A 1.05 kg vacuum motor stands upright in a household cleaning station and should pass as little vibration as possible to the plastic floor under it. Its flat lower face is 60 mm across, with a hub 30 mm across that projects 8 mm below; this face may stand 10 to 12 mm above the floor, and the hub must not touch. The floor has a round kerb on the motor's axis, 56.1 mm inside and 3 high. Soft foam above the motor takes its upward pull, up to 86 N when it runs, warm exhaust air flows round the mount, and 50,000 are made a year.

A plain rubber ring does the whole job. Its 30 mm bore centres the motor's hub, its 56 mm outside drops into the kerb, and so it locates the motor without a screw that would carry vibration past the rubber.

At 11 mm thick it holds the hub 2.5 to 3 mm clear of the floor. Running, the motor is drawn up into the foam, but its hub reaches 8 mm into the ring and stays centred. The ring's face is π/4 x (56² - 30²) = 1,756 mm², so at rest the motor's 10.3 N presses with only 6 kPa. The rubber hardly sinks under it and will not creep much.

I choose EPDM because it keeps its spring in warm air. The shape is flat with straight walls, so it is cut from sheet with a steel-rule die and needs no mould.

The model, in CadQuery:

```python
"""Motor mount."""

import cadquery as cq

thick = 11

result = cq.Workplane("XY").circle(56 / 2).circle(30 / 2).extrude(thick)
```
